- Guides a 36 mm torch cable through a robot's hollow forearm shaft, and keeps it off four motor cables that share the bore.
- Datum: floor of a 66.00 mm seat in the aluminium forearm; distances run rearward. The floor is a ledge 3 mm wide round the forearm's own 60 mm bore, through which all the cables run on. The shaft's end enters the seat as far as 5 mm from the floor. Its 60 mm bore runs on to 122 mm.
- In that floor, at 0°, is a notch 4.2 mm wide and 6 mm deep, centred from 20 to 30 mm radius.
- Motor cables: 5, 5, 6 and 6 mm, at 26 mm radius and 150, 170, 190 and 210°. They twist by ±190° behind the seat and must be held there.
- Cable swivel: 39.8 mm head from 150 to 176 mm, with a 6 mm peg at 155 mm, 0°, reaching 21.3 mm radius. It must turn with the forearm.
- 0 to 45 °C; 1,500 a year.

The swivel sets the bore at 40 mm. A 2 mm wall makes the pipe 44 mm, which leaves 8 mm all round for motor cables of up to 6. Acetal is slippery, so cables can rub on both sides of it.

A 4.9 mm collar fills the seat ahead of the shaft. Four holes through it, each of its cable's own size, hold the cables where their twist ends. Its mouth has a 3 mm radius for the torch cable.

The collar is 0.08 mm over size and pressed in. Acetal shrinks more than aluminium, by 66 × 0.000087 = 0.0057 mm a degree, so the grip is gone 14° below room temperature. A reamed hole at 29.5 mm radius therefore takes a 4 mm dowel that stands in the notch.

A 6.2 mm slot, open at the rear end, takes the swivel's peg. The 170 mm length is turned from tube and bored half way from either end.

The model, in FreeCAD:

```python
"""J4 liner. The seat's floor is at z = 80, the rear lies toward -z, and 0 degrees is +x."""

import math
import FreeCAD as App
import Part
from FreeCAD import Vector

LEAD_IN = 0.4
EASY = 0.1
PRESS = 0.04  # twice this is added to the diameter of the pressed collar
DOWEL_GRIP = 0.03  # comes off the hole that a dowel is pressed into
TIGHT_DOWEL = 4 - DOWEL_GRIP


def polar(radius, angle):
    return radius * math.cos(math.radians(angle)), radius * math.sin(math.radians(angle))


ROLL_SPIGOT = 66
ROLL_SHAFT_END = 75
PIPE_BORE, PIPE_FLARE = 40, 3
LINER_START, LINER_END = -90, 80
LINER_D = 44
COLLAR_D = ROLL_SPIGOT + 2 * PRESS
COLLAR_START = ROLL_SHAFT_END + 0.1
LINER_KEY_AT = 29.5
WRIST_CABLES = {"J6 encoder": (5, 45, 150), "J5 encoder": (5, 135, 170), "J5 power": (6, 225, 190), "J6 power": (6, 315, 210)}  # diameter, an angle that isn't used here, and degrees round the collar
LINER_HOLES = {name: polar(26, angle) for name, (_, _, angle) in WRIST_CABLES.items()}
SWIVEL_KEY_AT, SWIVEL_KEY_D = 29, 6
FEEDER_FRONT = -104


def turn():
    """The turned liner, with a lead-in on each outer corner and a flare at the mouth of the bore."""
    bore, pipe, collar = PIPE_BORE / 2, LINER_D / 2, COLLAR_D / 2
    points = [
        (bore, LINER_END - PIPE_FLARE),
        (bore, LINER_START + LEAD_IN),
        (bore + LEAD_IN, LINER_START),
        (pipe - LEAD_IN, LINER_START),
        (pipe, LINER_START + LEAD_IN),
        (pipe, COLLAR_START),
        (collar - LEAD_IN, COLLAR_START),
        (collar, COLLAR_START + LEAD_IN),
        (collar, LINER_END - LEAD_IN),
        (collar - LEAD_IN, LINER_END),
        (bore + PIPE_FLARE, LINER_END),
    ]
    rim = [Vector(r, 0, z) for r, z in points]
    k = PIPE_FLARE * math.sqrt(0.5)
    middle = Vector(bore + PIPE_FLARE - k, 0, LINER_END - PIPE_FLARE + k)
    flare = Part.Arc(rim[-1], middle, rim[0]).toShape()
    profile = Part.Face(Part.Wire(Part.makePolygon(rim).Edges + [flare]))
    return profile.revolve(Vector(0, 0, 0), Vector(0, 0, 1), 360)


def drill(at, d):
    return Part.makeCylinder(d / 2, LINER_END - COLLAR_START, Vector(*at, COLLAR_START))


def key_slot(end, key, d):
    """For a swivel's key, open to the pipe's end."""
    r = SWIVEL_KEY_D / 2 + EASY
    x = PIPE_BORE / 2 - 1
    low, high = end - 2, key + 2
    sides = Part.makePolygon([Vector(x, -r, high), Vector(x, -r, low), Vector(x, r, low), Vector(x, r, high)])
    arc = Part.Arc(Vector(x, r, high), Vector(x, 0, high + r), Vector(x, -r, high)).toShape()
    face = Part.Face(Part.Wire(sides.Edges + [arc]))
    return face.extrude(Vector(d / 2 + 1 - x, 0, 0))


LINER_CUTS = [*(drill(at, WRIST_CABLES[name][0]) for name, at in LINER_HOLES.items()),
              drill((LINER_KEY_AT, 0), TIGHT_DOWEL),
              key_slot(LINER_START, FEEDER_FRONT + SWIVEL_KEY_AT, LINER_D)]

piece = turn()
for tool in LINER_CUTS:
    piece = piece.cut(tool)

result = piece
Part.show(result)
```
